Air trapped at the end of a cylinder's stroke escapes past this adjuster. The user turns it with a small screwdriver.

Its bore, with depths from the cap's side face:
- a retainer with a 3.2 mm hole, whose inner face is at 1.6 mm;
- a smooth 4.5 mm bore to 6.7 mm, for a 3 × 1 mm O-ring;
- M3 thread, in aluminium, to 11.5 mm, then a 2.5 mm chamber to 15 mm;
- a 1.5 mm seat whose edge is at 15.3 mm.

Needs:
- From shut to about 1 mm² in three turns, with fine control near shut.
- It can't leave the bore under pressure; 8 bar pushes it out with about 13 N.
- It may stand up to 1 mm proud when fully open.
- The setting holds by friction.
- 6,000 a year.

Three turns of M3 are 1.5 mm of lift. The cone runs from 2 to 1 mm diameter over 2.8 mm, so its 1 mm end is then just clear of the 1.5 mm seat, an opening of about 1.0 mm². Half a turn from shut gives only 0.2 mm², so control is fine where it matters.

The 4.4 mm collar does two jobs. It carries the O-ring in a 3 mm groove, squeezed 25% in the 4.5 mm bore, which seals and holds the setting. It also stops under the retainer, while the 3 mm stem passes through. The slotted end then stands 0.9 mm proud. The O-ring stays in the smooth bore over the whole travel.

Free-cutting brass C360 turns cleanly to a fine point and runs well in an aluminium thread. The needle is turned and threaded in one chucking, so that cone and thread share an axis; then it is slotted and nickel-plated.

CAD program (CadQuery, mm):

```python
"""Cushion needle, from its slotted end at z = 0 down to its point. Half a turn open, that end lies 0.35 mm below the cap's side face."""

import math
import cadquery as cq

M3 = (3, 0.5, 2.5)
CHAMBER_DEPTH = 15
SEAT_D = 1.5
DRILL_POINT = 118
SEAT_DEPTH = CHAMBER_DEPTH + (M3[2] - SEAT_D) / 2 / math.tan(math.radians(DRILL_POINT / 2))
NEEDLE_SUNK, NEEDLE_STEM_D, NEEDLE_SLOT, NEEDLE_SLOT_DEPTH = 0.35, 3, 1, 1
COLLAR_D, COLLAR_FROM, COLLAR_TO = 4.4, 2.5, 5.5
NEEDLE_GROOVE_FROM, NEEDLE_GROOVE_WIDTH, NEEDLE_RING = 3.25, 1.5, (3, 1)
RELIEF_D, RELIEF_TO, NEEDLE_THREAD_TO = 2.3, 6.6, 10
TIP_D, TIP_END_D, TIP_TAPER = 2, 1, 2.8
NEEDLE_LIFT = 0.25  # half a turn open
TIP_FROM = SEAT_DEPTH - NEEDLE_SUNK - NEEDLE_LIFT - TIP_TAPER * (TIP_D - SEAT_D) / (TIP_D - TIP_END_D)
NEEDLE_LENGTH = TIP_FROM + TIP_TAPER
SMALL_CHAMFER = 0.2


def turned(profile, plane="XZ", axis=((0, 0), (0, 1))):
    """A closed profile on the plane, turned about the axis."""
    return cq.Workplane(plane).polyline(profile).close().revolve(360, *axis)


stem, collar, groove, thread, edge = NEEDLE_STEM_D / 2, COLLAR_D / 2, NEEDLE_RING[0] / 2, M3[0] / 2, SMALL_CHAMFER
groove_to, lead = NEEDLE_GROOVE_FROM + NEEDLE_GROOVE_WIDTH, (M3[0] - RELIEF_D) / 2
outline = [(0, 0), (stem, 0), (stem, COLLAR_FROM), (collar, COLLAR_FROM), (collar, NEEDLE_GROOVE_FROM), (groove, NEEDLE_GROOVE_FROM), (groove, groove_to), (collar, groove_to),
           (collar, COLLAR_TO - edge), (collar - edge, COLLAR_TO), (RELIEF_D / 2, COLLAR_TO), (RELIEF_D / 2, RELIEF_TO), (thread, RELIEF_TO), (thread, NEEDLE_THREAD_TO - lead),
           (thread - lead, NEEDLE_THREAD_TO), (TIP_D / 2, NEEDLE_THREAD_TO + (RELIEF_D - TIP_D) / 2), (TIP_D / 2, TIP_FROM), (TIP_END_D / 2, NEEDLE_LENGTH), (0, NEEDLE_LENGTH)]
needle = turned([(r, -along) for r, along in outline]).cut(
    cq.Workplane("XY").box(NEEDLE_SLOT, COLLAR_D, 2 * NEEDLE_SLOT_DEPTH)
)

result = needle
```
